- The visible spinning part of a solar toy: it carries the cell and shows from afar that it turns.
- Datum: mouth of the ABS motor cup below, on the axis; this part stays on it for good. The mouth is 25.4 mm across. Two ear pockets make a slot 36 mm long over all, 5 mm wide and 2.3 mm deep.
- The motor's rear face is 3 mm below the datum; its terminals reach 0.5 mm below.
- Solar module: 52.5 x 22.5 x 2 mm, facing up. A socket 3 mm high hangs under it, 5 to 9.3 mm from the axis. Its plug and two leads come up from the motor.
- Stay inside a 130 mm circle: when the toy bows fully, the rotor's axis lies only 66 mm above the table. Fixed parts end 6.6 mm below the datum.
- The motor gives only 0.24 mN m; expect 280 to 400 rpm, near children's fingers.
- 20,000 a year.

With so little torque, the blades are flat and 2 mm thick, so they stir little air. They span 120 mm, inside the circle, and end in 10 mm radii that are kind to fingers. Two equal blades, half a turn apart, balance each other.

The middle is a tray, 60 x 27 x 4.5 mm. Its 53 x 23 mm window takes the module, which lies 1.3 mm below the rim on a 1.2 mm floor. A 21 mm well through that floor gives room for the socket, the plug and the leads' slack.

Underneath, a 25.2 mm ring centres the part in the cup and ends 0.2 mm above the motor, so it cannot climb out. Two small keys in the ear pockets set the angle.

ABS bonds to the cup with solvent. A two-plate mould is enough, gated midway between the tips so that both blades fill alike.

The part in CadQuery (millimetres):

```python
"""Blade body. Blades, and the tray for the solar module, whose underside is z = 0."""

import math
import cadquery as cq

GRID = 15
HALF = GRID / 2
PLATE_T = 5
DRAFT = 0.5  # degrees, on the tray's flanks
POCKET_DRAFT, POCKET_R, FLOOR_R = 1, 0.9, 0.4
WALL = 1.2
LEAD_IN = 0.3
PLAY = 0.2  # between the ring's end and the motor
BASE_T = 7.5
LONG_BLOCK_L = 2 * GRID
LOWER_LEAF_H, UPPER_LEAF_H = HALF, HALF + PLATE_T
BLADE_L, BLADE_T, TIP_R, BLADE_EDGE_R = 120, 2, 10, 0.3
TRAY_L, TRAY_W, TRAY_H = 60, 27, 4.5
WINDOW_L, WINDOW_W = 53, 23
CUP_D, CUP_H = 27.4, 16.5
CUP_LIFT = 3.5  # from the top of the toy's fixed head to the cup's underside
EAR_L = 38
EAR_W = 7
EAR_WALL = 1
CUP_WALL = 1
PEG_DRAFT = 3
SPIGOT_KEY_H, SPIGOT_KEY_R, GLUE_GAP = 1, 0.45, 0.05
WELL_D = 21  # in the tray's floor, for the module's socket, the plug and the leads' slack
MOTOR_L = 12.3
KNEE_Z = BASE_T + LONG_BLOCK_L
HIP_Z = KNEE_Z + GRID
HINGE_Z = HIP_Z + PLATE_T + LOWER_LEAF_H
NECK_Z = HINGE_Z + UPPER_LEAF_H + PLATE_T
JAW_Z = NECK_Z + PLATE_T
HEAD_Z = JAW_Z + GRID
CROWN_Z = HEAD_Z + GRID
CUP_Z = CROWN_Z + CUP_LIFT
MOTOR_Z = CUP_Z + WALL
TRAY_Z = CUP_Z + CUP_H
CUP_MOUTH_D = CUP_D - 2 * CUP_WALL


def pocket(length, width, depth, angle=POCKET_DRAFT):
    """A cored pocket under z = 0."""
    outline = cq.Sketch().rect(length, width).vertices().fillet(POCKET_R)
    return (
        cq.Workplane("XY")
        .placeSketch(outline)
        .extrude(-depth, taper=angle)
        .faces("<Z")
        .edges()
        .fillet(FLOOR_R)
    )


def blade_outline(z):
    """The blade toward +x in plan: one edge runs straight on from the tray, the other tapers to the round tip."""
    corner, tip = cq.Vector(TRAY_L / 2, -TRAY_W / 2), cq.Vector(BLADE_L / 2 - TIP_R, TRAY_W / 2 - TIP_R)
    reach = corner - tip
    turn = math.atan2(reach.y, reach.x) + math.acos(TIP_R / reach.Length)
    touch = tip + cq.Vector(TIP_R * math.cos(turn), TIP_R * math.sin(turn))
    return (
        cq.Workplane("XY", origin=(0, 0, z))
        .moveTo(0, corner.y)
        .lineTo(corner.x, corner.y)
        .lineTo(touch.x, touch.y)
        .threePointArc((BLADE_L / 2, tip.y), (tip.x, -corner.y))
        .lineTo(0, -corner.y)
        .close()
    )


under = TRAY_H - BLADE_T
spigot = CUP_MOUTH_D / 2 - 2 * GLUE_GAP

blade = blade_outline(under).extrude(BLADE_T)
body = (
    blade.union(blade.rotate((0, 0, 0), (0, 0, 1), 180))
    .faces(">Z")
    .edges()
    .fillet(BLADE_EDGE_R)
)
tray = cq.Workplane("XY", origin=(0, 0, under)).rect(TRAY_L, TRAY_W).extrude(-under, taper=DRAFT)
body = body.union(tray).cut(pocket(WINDOW_L, WINDOW_W, TRAY_H - WALL).translate((0, 0, TRAY_H)))

# the spigot centres it in the cup, and shuts the motor in
spigot_h = TRAY_Z - (MOTOR_Z + MOTOR_L + PLAY)
ring = (
    cq.Workplane("XY")
    .circle(spigot)
    .extrude(-spigot_h, taper=POCKET_DRAFT)
    .cut(cq.Workplane("XY").circle(spigot - WALL).extrude(-spigot_h, taper=-POCKET_DRAFT))
    .cut(cq.Workplane("XY").rect(EAR_L, EAR_W).extrude(-spigot_h, taper=-POCKET_DRAFT))
)
body = body.union(ring)

# two keys in the cup's ears clock it
key = (
    cq.Sketch()
    .rect(EAR_WALL, EAR_W - 2 * EAR_WALL - 6 * GLUE_GAP)
    .vertices()
    .fillet(SPIGOT_KEY_R)
)
key_x = (EAR_L - 3 * EAR_WALL - 4 * GLUE_GAP) / 2
for x in (-key_x, key_x):
    body = body.union(
        cq.Workplane("XY", origin=(x, 0, 0)).placeSketch(key).extrude(-SPIGOT_KEY_H, taper=PEG_DRAFT)
    )

well = cq.Workplane(obj=cq.Solid.makeCone(WELL_D / 2, WELL_D / 2 + LEAD_IN, WALL))
result = body.cut(well)
```
